- Back half of a child's hand controller; it carries the circuit board and the cells.
- Datum: middle of the back; x right, y toward the top edge, z toward the face.
- Front shell: meets at z 11.5 on an outline of 108 x 83 mm. It has a rebate 1.35 mm high, starting 0.95 mm inside the outline, and takes 2 x 6 mm screws at (±42, −21) and (±22, 29.2).
- Board: underside at z 6.3, 1.2 mm thick, 2 mm screws at (±19.5, −6.6) and (±42, 20.5).
- Two AAA cells, at most 10.5 x 44.5 mm, along x at y −18.1 and −28.9, axes at z 7, with 0.4 mm contact plates at both ends.
- Cell cover: outside, with an M2 captive screw at (30, −23.5) into a 3 x 3 mm brass insert. At its left end a tongue 8 mm wide slides 1.5 mm over this shell's floor.
- Two shoulder buttons, 14.6 x 6 mm, straddle the joint at (±41.8, 37.6), turned 21° outward; so do two oval dummy aerials, 13.8 x 9 mm, at (±24, 37.1).
- A slot, 23.4 x 8.2 mm at (0, 32.6), runs through both shells.
- Loads: thumbs, drops from the hand.
- 100,000 a year.

Thumbs press against this shell through the board, so it should be stiff: ABS, injection moulded, 1.9 mm thick at the joint and 1.5 mm in the back.

A lip 1.2 mm high and about 0.7 mm thick enters the front's rebate with 0.2 mm to spare and keeps the edges in line.

The cell bay is an inner box, 49.8 x 21.8 mm with 1.2 mm walls, open to the outside. It shuts the cells off from the electronics, except at two slots in its roof for the contacts' tabs and a notch in its left wall for the cover's tongue, where a leaking cell could seep through. Small ribs hold the contact plates against its ends, and the insert has its own boss beside it. The insert's hole is 2.7 mm wide, 0.3 mm under the insert's 3 mm, so that the plastic melts into the knurls when the insert is set hot. In a hole less than 0.1 mm under, the knurls would hardly bite and the cover's screw could pull the insert out.

The shell screws sit in deep wells with their heads at z 10, so 4.5 mm of each screw reaches into the front shell. Posts carry the board at z 6.3, with one more under its middle. The joint is flat, and the button openings lie half in each shell, so no slide is needed.

The part in CadQuery (millimetres):

```python
"""Controller rear shell."""

from math import copysign, cos, radians, sin, tan
import cadquery as cq

DRAFT = 1
TONGUE_W = 8
DOOR_SCREW = (2, 6)
DOOR_THREAD = 2.4
DOOR_NECK = DOOR_SCREW[1] - DOOR_THREAD
INSERT, INSERT_BOSS_D = (3, 3), 5.4  # M2 heat-set insert: diameter, length
PAD_OUTLINE = [(0, -41.7), (24, -40.3), (43, -33.7), (50.6, -21), (54, 5), (52.6, 26), (47, 35.8), (30, 40.2), (0, 41.7)]  # right half
PAD_HALF_W, PAD_HALF_H = 54, 41.7
PAD_SPLIT = 11.5
PAD_WALL, PAD_FACE_T = 1.9, 1.5  # at the seam, and in face and back
REAR_ROUND = (5, 3.6, 3.2)  # how far the edges round in: sides, top, bottom
LIP_W, LIP_H = 0.9, 1.2
SLOT, SLOT_Y, SLOT_WALL = (23.4, 8.2, 2.6), 32.6, 1.5
BUTTON_GAP = 0.2
BUTTON_FLOAT = 0.4
FLANGE_T = 1.2
SHOULDER = (14.6, 6)
SHOULDER_AT = (41.8, 37.6)
SHOULDER_ANGLE = 21
BEZEL, BEZEL_PROUD, BEZEL_R = (18, 9), 0.6, 26  # the raised collar round each shoulder button
STUB_X, STUB_Y, STUB_L, STUB_ROOT, STUB_TIP, STUB_SLANT = 24, 40.7, 11.8, (13.8, 9), (9, 6.4), 7
SEAM_SEAT = 3.6  # flat seats for the flanges behind the top edge
PAD_BOARD_Z, PAD_BOARD_T = 6.3, 1.2
PAD_BOARD_TOP = PAD_BOARD_Z + PAD_BOARD_T
PAD_BOARD_SCREWS = [(x * side, y) for x, y in ((19.5, -6.6), (42, 20.5)) for side in (-1, 1)]
PAD_POST = (0, 13)
PAD_SCREW = (2, 6)  # thread-forming
PAD_PILOT, PAD_CLEAR, PAD_HEAD, PAD_BOSS_D = 1.6, 2.4, 4.4, 4.4
PAD_SHELL_SCREWS, PAD_SEAT = [(x * side, y) for x, y in ((42, -21), (22, 29.2)) for side in (-1, 1)], 10
CELL_PITCH = 10.8
CELL_BAY, CELL_BAY_Y, CELL_ROOF, CELL_WALL = (49.8, 21.8), -23.5, 12.5, 1.2
CONTACT_X = 24.4
CONTACT_TAB = (3.2, 4.8)
CELL_DOOR_T, CELL_DOOR_LAP, CELL_DOOR_SLIDE, CELL_DOOR_SCREW_X, CELL_DOOR_SEAT = 1.3, 0.8, 1.5, 30, 1.8


def profile(corners, z=0):
    """A closed wire through corners (x, y) at height z; a third number rounds that corner."""
    points = [cq.Vector(c[0], c[1], z) for c in corners]
    face = cq.Face.makeFromWires(cq.Wire.makePolygon(points, close=True))
    for point, corner in zip(points, corners):
        if len(corner) == 3:
            vertex = min(face.Vertices(), key=lambda v: (v.Center() - point).Length)
            face = face.fillet2D(corner[2], [vertex])
    return face.outerWire()


def group(solids):
    """Several solids on one stack."""
    return cq.Workplane("XY").newObject(solids)


def mirrored(half):
    """A whole outline from its right half."""
    return [*half, *[(-c[0], *c[1:]) for c in reversed(half) if c[0]]]


def inset(corners, by):
    """An anticlockwise outline moved inward."""
    moved = []
    for before, here, after in zip([corners[-1], *corners], corners, [*corners[1:], corners[0]]):
        a, b = (cq.Vector(p[1] - q[1], q[0] - p[0], 0).normalized() for p, q in ((before, here), (here, after)))
        shift = (a + b) * (by / (1 + a.dot(b)))
        moved.append((here[0] + shift.x, here[1] + shift.y, *[radius - by * copysign(1, a.cross(b).z) for radius in here[2:]]))
    return moved


def oblong(width, length, radius=0, x=0, y=0):
    return [(x + i * width / 2, y + j * length / 2, *[radius] * bool(radius)) for i, j in ((1, -1), (1, 1), (-1, 1), (-1, -1))]


def turned(corners, x=0, y=0):
    """A section (r, z) revolved about an upright axis at (x, y)."""
    return cq.Workplane("XZ").polyline(corners).close().revolve(360, (0, 0, 0), (0, 1, 0)).translate((x, y, 0)).val()


def prism(corners, start, end):
    """A plan extruded along Z from start to end."""
    return cq.Solid.extrudeLinear(profile(corners, start), [], cq.Vector(0, 0, end - start))


def tapered(corners, start, end, draft=DRAFT):
    """An anticlockwise plan extruded along Z, narrowing from start to end."""
    narrow = inset(corners, abs(end - start) * tan(radians(draft)))
    return cq.Solid.makeLoft([profile(corners, start), profile(narrow, end)], True)


def peg(diameter, start, end, x=0, y=0, draft=DRAFT):
    """A round boss or core pin along Z, narrowing from start to end."""
    tip = diameter / 2 - abs(end - start) * tan(radians(draft))
    return turned([(0, start), (diameter / 2, start), (tip, end), (0, end)], x, y)


def pilot(diameter, mouth, end, x=0, y=0):
    """A cored hole with a lead-in at its mouth."""
    way, radius = copysign(1, end - mouth), diameter / 2
    return turned([(0, mouth - way * 0.1), (radius + 0.35, mouth - way * 0.1), (radius + 0.02, mouth + way * 0.3), (radius - abs(end - mouth) * 0.009 + 0.02, end), (0, end)], x, y)


def pad_outline(z, sides, top, bottom):
    """The controller's outline at one height, drawn in at its sides, top and bottom."""
    points = [cq.Vector(x * (1 - sides / PAD_HALF_W), y * (1 - (top if y > 0 else bottom) / PAD_HALF_H), z) for x, y in mirrored(PAD_OUTLINE)]
    return cq.Wire.assembleEdges([cq.Edge.makeSpline(points, periodic=True, parameters=list(range(len(points) + 1)))])


def pillow(wall=0):
    """The rear half as a solid; with a wall, the room in it, which runs past the split."""
    last, sections = radians(80), []
    for angle in map(radians, (-10 if wall else 0, 14, 28, 42, 56, 68, 80)):
        rise, turn = (PAD_SPLIT - min(wall, PAD_FACE_T)) * sin(angle) / sin(last), (1 - cos(max(angle, 0))) / (1 - cos(last))
        sections.append(pad_outline(PAD_SPLIT - rise, *[wall + (reach - wall * 0.8) * turn + 0.02 * rise for reach in REAR_ROUND]))
    return cq.Solid.makeLoft(sections)


def seam_band(by, high):
    """The outline at the split, drawn in and raised, for the rear shell's lip."""
    return cq.Solid.extrudeLinear(pad_outline(PAD_SPLIT - 0.3, by, by, by), [], cq.Vector(0, 0, high + 0.3))


def slot_plan(grow=0):
    return inset(oblong(*SLOT, y=SLOT_Y), -grow)


def slot():
    """The through slot, with a broad chamfer on the outside."""
    rows = [(0, PAD_SPLIT), (0.3, 1.2), (2.4, -0.1)]
    return cq.Solid.makeLoft([profile(slot_plan(grow), z) for grow, z in rows], True)


def slot_wall():
    return tapered(slot_plan(SLOT_WALL + 0.3), PAD_SPLIT - 16, PAD_SPLIT + 3, 0.8)


STUB_PLACES = [
    cq.Location((side * STUB_X, STUB_Y - SEAM_SEAT, PAD_SPLIT), (1, 0, 0), -90) * cq.Location((0, 0, 0), (0, 0, 1), 90 - 90 * side)
    for side in (-1, 1)
]
SHOULDER_AXES = [cq.Location((side * SHOULDER_AT[0], SHOULDER_AT[1], PAD_SPLIT), (0, 0, 1), -side * SHOULDER_ANGLE) for side in (-1, 1)]
SHOULDER_PLACES = [axes * cq.Location((0, -SEAM_SEAT - BUTTON_FLOAT, 0), (1, 0, 0), -90) for axes in SHOULDER_AXES]


def bezels():
    """The rear shell's half of the collars round the shoulder buttons."""
    half, high = BEZEL[0] / 2, BEZEL[1] / 2
    fall = half ** 2 / (2 * BEZEL_R)
    plan = mirrored([(half + 1, -5), (half + 1, -fall - 2), (half, BEZEL_PROUD - fall, 1), (0, BEZEL_PROUD + fall / 2.5, BEZEL_R)])
    sections = [profile(inset(plan, by), -z) for by, z in ((0, 0), (0.3, high - 0.5), (0.9, high))]
    collar = cq.Solid.makeLoft(sections, True)
    return [collar.moved(axes) for axes in SHOULDER_AXES]


def seam_seats():
    """Flat seats inside the top edge, and the ribs behind the stubs."""
    root, edge = PAD_SPLIT - 16, PAD_SPLIT + 3
    seats = []
    for side, axes in zip((-1, 1), SHOULDER_AXES):
        seats.append(tapered(oblong(STUB_ROOT[0] + 3, 6, x=side * STUB_X, y=STUB_Y - SEAM_SEAT + 2.92), root, edge, 0.55))
        seats.append(tapered(oblong(STUB_ROOT[0] + 1, 1.8, x=side * STUB_X, y=STUB_Y - SEAM_SEAT - FLANGE_T - 1.25), root, PAD_SPLIT - 0.2, 0.55))
        seats.append(tapered(oblong(SHOULDER[0] + 1.6, 6, y=-SEAM_SEAT + 2.96), root, edge, 0.55).moved(cq.Location((0, 0, -PAD_SPLIT)) * axes))
    return seats


def stub_body(grow=0, start=0):
    sections = []
    for z, (wide, high), slant in ((start, STUB_ROOT, 0), (SEAM_SEAT + 3, (STUB_ROOT[0] - 1.1, STUB_ROOT[1] - 0.6), 0), (SEAM_SEAT + STUB_L + min(grow, 0), STUB_TIP, STUB_SLANT)):
        ellipse = cq.Wire.makeEllipse(wide / 2 + grow, high / 2 + grow, cq.Vector(0, 0, 0), cq.Vector(0, 0, 1), cq.Vector(1, 0, 0))
        sections.append(ellipse.moved(cq.Location((0, 0, z), (0, 1, 0), slant)))
    return cq.Solid.makeLoft(sections)


def seam_openings():
    """Ways for the stubs and the shoulder buttons, half in each shell."""
    horn = stub_body(0.12, -0.3)
    opening = prism(inset(oblong(*SHOULDER, 1.5), -BUTTON_GAP), 0.1, BUTTON_FLOAT + SEAM_SEAT + 3)
    return [horn.moved(place) for place in STUB_PLACES] + [opening.moved(place) for place in SHOULDER_PLACES]


def pill(size, grow=0, x=0, y=0):
    return inset(oblong(*size, size[1] / 2 - 0.05, x, y), -grow)


CELL_ROWS = (CELL_BAY_Y + CELL_PITCH / 2, CELL_BAY_Y - CELL_PITCH / 2)
CELL_TONGUE_Z = (PAD_FACE_T + 0.25, PAD_FACE_T + 1.35)
CELL_CUP_D, CELL_CUP_TOP = PAD_HEAD + 2.2, CELL_DOOR_SEAT + DOOR_NECK


def rear_room():
    """The rear shell's hollow, less the slot's wall, posts and bosses."""
    room = (
        cq.Workplane(obj=pillow(PAD_WALL))
        .cut(group([slot_wall(), *seam_seats()]))
        .cut(group([peg(PAD_HEAD + 2.8, 0, PAD_SPLIT + 3, x, y, 0.7) for x, y in PAD_SHELL_SCREWS]))
        .cut(group([peg(PAD_BOSS_D + 0.2, 0, PAD_BOARD_Z, x, y) for x, y in PAD_BOARD_SCREWS] + [peg(2.6, 0, PAD_BOARD_Z, *PAD_POST)]))
    )
    return max(room.solids().vals(), key=lambda solid: solid.Volume())


def cell_door_plan(grow=0, slide=0):
    """The door with its ear for the screw; slide lengthens it to the recess that it slides in."""
    wide, long = (size / 2 + CELL_DOOR_LAP for size in CELL_BAY)
    ear, tip = CELL_CUP_D / 2 + 0.3, CELL_DOOR_SCREW_X + CELL_CUP_D / 2 + 0.3
    half = [(-wide, -long, 1), (wide + slide, -long, 1), (wide + slide, -ear), (tip + slide, -ear, 3)]
    return inset([(x, CELL_BAY_Y + y, *r) for x, y, *r in [*half, *[(x, -y, *r) for x, y, *r in reversed(half)]]], -grow)


def rear_holes_below():
    """The cell bay with its contact grooves, the door's recess and the screw wells."""
    half_x, half_y = CELL_BAY[0] / 2, CELL_BAY[1] / 2
    keepers = [(side * (CONTACT_X - 0.58), CELL_BAY_Y + y, wide) for side in (-1, 1) for y, wide in ((-half_y, 3.6), (half_y, 3.6), *[(0, 3.6)] * (side > 0))]
    bay = (
        cq.Workplane(obj=tapered(oblong(CELL_BAY[0] + 0.2, CELL_BAY[1] + 0.2, y=CELL_BAY_Y), 0, CELL_ROOF, 0.55))
        .cut(group([tapered(oblong(1.05, wide, x=x, y=y), CELL_ROOF + 0.1, CELL_TONGUE_Z[1] + 1, 0.55) for x, y, wide in keepers]))
        .union(group([prism(cell_door_plan(0.15, CELL_DOOR_SLIDE), -1, CELL_DOOR_T)]))
        .union(group([tapered(pill((CELL_CUP_D + CELL_DOOR_SLIDE, CELL_CUP_D), 0.2, CELL_DOOR_SCREW_X + CELL_DOOR_SLIDE / 2, CELL_BAY_Y), 0, CELL_CUP_TOP, 0.6)]))
        .union(group([pilot(INSERT[0] - 0.3, CELL_CUP_TOP, CELL_CUP_TOP + INSERT[1] + 1, CELL_DOOR_SCREW_X, CELL_BAY_Y)]))  # narrow enough for the insert's knurls to bite
        .union(group([prism(oblong(CELL_WALL + 0.8, TONGUE_W + 0.4, x=-half_x - CELL_WALL / 2, y=CELL_BAY_Y), -1, CELL_TONGUE_Z[1] + 0.1)]))
        .union(group([prism(oblong(1, CONTACT_TAB[0] + 0.4, x=half_x - 0.55, y=y), CELL_ROOF - 1, CELL_ROOF + CELL_WALL + 0.1) for y in CELL_ROWS]))
    )
    well = [(0, -1), (PAD_HEAD / 2 + 0.15, -1), (PAD_HEAD / 2, PAD_SEAT), (PAD_CLEAR / 2, PAD_SEAT), (PAD_CLEAR / 2, PAD_SPLIT + 0.5), (0, PAD_SPLIT + 0.5)]
    return [bay.solids().val(), slot(), *[turned(well, x, y) for x, y in PAD_SHELL_SCREWS]]


def rear_pilots():
    return [pilot(PAD_PILOT, PAD_BOARD_Z, PAD_BOARD_TOP - PAD_SCREW[1] - 0.5, x, y) for x, y in PAD_BOARD_SCREWS]


def make_controller_rear():
    housing = oblong(CELL_BAY[0] + 2 * CELL_WALL + 0.3, CELL_BAY[1] + 2 * CELL_WALL + 0.3, 1.5, y=CELL_BAY_Y)
    lip = seam_band(PAD_WALL - LIP_W + 0.15, LIP_H).cut(seam_band(PAD_WALL + 0.25, LIP_H + 1))
    shell = (
        cq.Workplane(obj=pillow())
        .union(group(bezels()))
        .union(group([lip]))
        .cut(group([rear_room()]))
    )
    # Cell bay and the seat of its door's screw
    shell = (
        shell.union(group([tapered(housing, 1, CELL_ROOF + CELL_WALL, 0.6)]))
        .union(group([tapered(oblong(4, CELL_BAY[1] + 2 * CELL_WALL, 1, CELL_BAY[0] / 2 + CELL_WALL, CELL_BAY_Y), 1, CELL_DOOR_T + CELL_WALL)]))
        .union(group([tapered(oblong(12.4, CELL_CUP_D + 3, 3, CELL_DOOR_SCREW_X + 0.2, CELL_BAY_Y), 1, CELL_CUP_TOP + 1.3)]))
        .union(group([peg(INSERT_BOSS_D + 0.4, CELL_CUP_TOP, CELL_CUP_TOP + INSERT[1] + 1 + CELL_WALL, CELL_DOOR_SCREW_X, CELL_BAY_Y)]))
    )
    return shell.cut(group(rear_holes_below() + rear_pilots())).cut(group(seam_openings()))


result = make_controller_rear()
```
